Two posts hold the rover's cameras above its deck. Each needs a foot.

Datum: the post's axis at deck level. The post is 20 × 20 mm slotted aluminium profile. An M5 screw from the outer side grips a nut in its slot, 38 mm up. Two M4 × 16 screws hold the foot, 52 mm ahead of and behind the datum. They pass 3 mm of deck and gasket gap into a 3 mm tapped rail.

The gantry weighs 1.5 kg, taken at 388 mm height. In a 3 g jolt each foot sees 9 N m, fore and aft or sideways. On the deck you have 66 mm ahead, 61 mm behind and 37 mm outward. The deck sheet itself ends 16.5 mm outward; the bare rail beyond it lies 3 mm lower.

The post must come out with one screw. The foot works outdoors at -30 °C. Four a year.

The foot has to turn 9 N m into pull on two screws. A sole 120 mm long puts the far edge 112 mm from a screw, so a fore-and-aft jolt pulls with only 80 N. A gusset 13 mm thick runs out to 44 mm, 8 mm short of each screw. The 7 mm sole bends most at its pressed end, whose edge is 16 mm beyond the gusset: 80 N × 16 mm / 408 mm³ = 3.1 MPa.

The post stands in a 30 mm square socket, 61 mm deep, with 0.15 mm of play a side. The deep socket takes the bending, so the single M5 screw only keeps the post from lifting.

In an outward jolt the sole tips over the deck's edge, only 16.5 mm from the line of screws, so each pulls with 9,000 N mm / 16.5 mm / 2 = 273 N. The socket's walls carry 9 N m at about 2.8 MPa beside the drain hole, whose edge sees up to three times that, 8.4 MPa. That pulls across the printed layers but is still low for PETG. Beyond the gusset the sole is twisted by up to half the load: 4,500 N mm / 817 mm³ = 5.5 MPa, which is low too. The foot is printed on its sole, nearly solid, and needs no support.

Melted snow runs down the post's slots. In a closed socket it would stand 28 mm deep below the screw's hole and freeze there; then one screw would no longer free the post, and the ice could split the walls. A hole in the outer wall alone would empty only one of the four slots, since the post stands flat on the socket's floor. So two 4 mm channels, one fore and aft and one sideways, cross under the middle of the post. Centred 7 mm above the deck, they are half sunk in the socket's floor and join all four slots. The sideways one runs on through the outer wall and across the sole to its outer edge. The 0.15 mm of play is too narrow to drain, and a film of ice there would hold the post as well, so the post's end goes in with silicone grease, which keeps the water out.

CAD program (CadQuery, mm):

```python
"""Gantry foot."""

import math
import cadquery as cq

DOWN = (0, 0, -1)
LEFT = (1, 0, 0)
BEHIND = (0, 1, 0)
CLEAR = {2.2: 2.6, 2.9: 3.3, 3: 3.4, 3.5: 4, 4: 4.5, 5: 5.5, 6: 6.6, 8: 9}  # clearance hole by screw size
PUSH_FIT = 0.3
LEAD_IN = 0.5
TUBE = 20
SOCKET = 30
FOOT, FOOT_H, FOOT_PITCH, FOOT_GUSSET, FOOT_SCREW_Z = (50, 120, 7), 68, 104, (13, 44), 38
FOOT_DRAIN = 4  # channels half sunk in the socket's floor


def rod(d, start, way, length):
    return cq.Workplane(cq.Plane(start, (0, 0, 1), way)).circle(d / 2).extrude(length)


def pad(width, length, radius, z, height):
    """A rounded rectangle, extruded from the level z."""
    return (
        cq.Workplane("XY", origin=(0, 0, z))
        .box(width, length, height, centered=(True, True, False))
        .edges("|Z")
        .fillet(radius)
    )


def socket_pocket(mouth, depth):
    """The seat of a square tube, with its lead-in, down from the level of the mouth."""
    seat = TUBE + PUSH_FIT
    wide = seat + 2 * LEAD_IN
    narrow = wide - 2 * LEAD_IN * math.tan(math.radians(44))
    lead_in = (
        cq.Workplane(cq.Plane((0, 0, mouth), LEFT, DOWN))
        .rect(wide, wide)
        .workplane(offset=LEAD_IN)
        .rect(narrow, narrow)
        .loft(ruled=True)
    )
    return pad(seat, seat, 0.01, mouth - depth, depth), lead_in


def make_gantry_foot():
    """Two channels cross under the post and drain its four slots over the sole's outer edge."""
    width, length, t = FOOT
    gusset, reach = FOOT_GUSSET
    sole = (
        pad(width, length, 4, 0, t)
        .faces(">Z")
        .workplane(origin=(0, 0, t))
        .rarray(1, FOOT_PITCH, 1, 2)
        .hole(CLEAR[4])
    )
    web = (
        cq.Workplane("YZ")
        .polyline([(-reach, t), (reach, t), (SOCKET / 2, FOOT_H - 6), (-SOCKET / 2, FOOT_H - 6)])
        .close()
        .extrude(gusset / 2, both=True)
    )
    seat, lead_in = socket_pocket(FOOT_H, FOOT_H - t)
    return (
        sole.union(pad(SOCKET, SOCKET, 2, 0, FOOT_H))
        .union(web)
        .cut(seat)
        .cut(lead_in)
        .cut(rod(CLEAR[5], (0, 0, FOOT_SCREW_Z), LEFT, SOCKET))
        .cut(rod(FOOT_DRAIN, (0, -TUBE / 2, t), BEHIND, TUBE))
        .cut(rod(FOOT_DRAIN, (-TUBE / 2, 0, t), LEFT, width))
    )


result = make_gantry_foot()
```
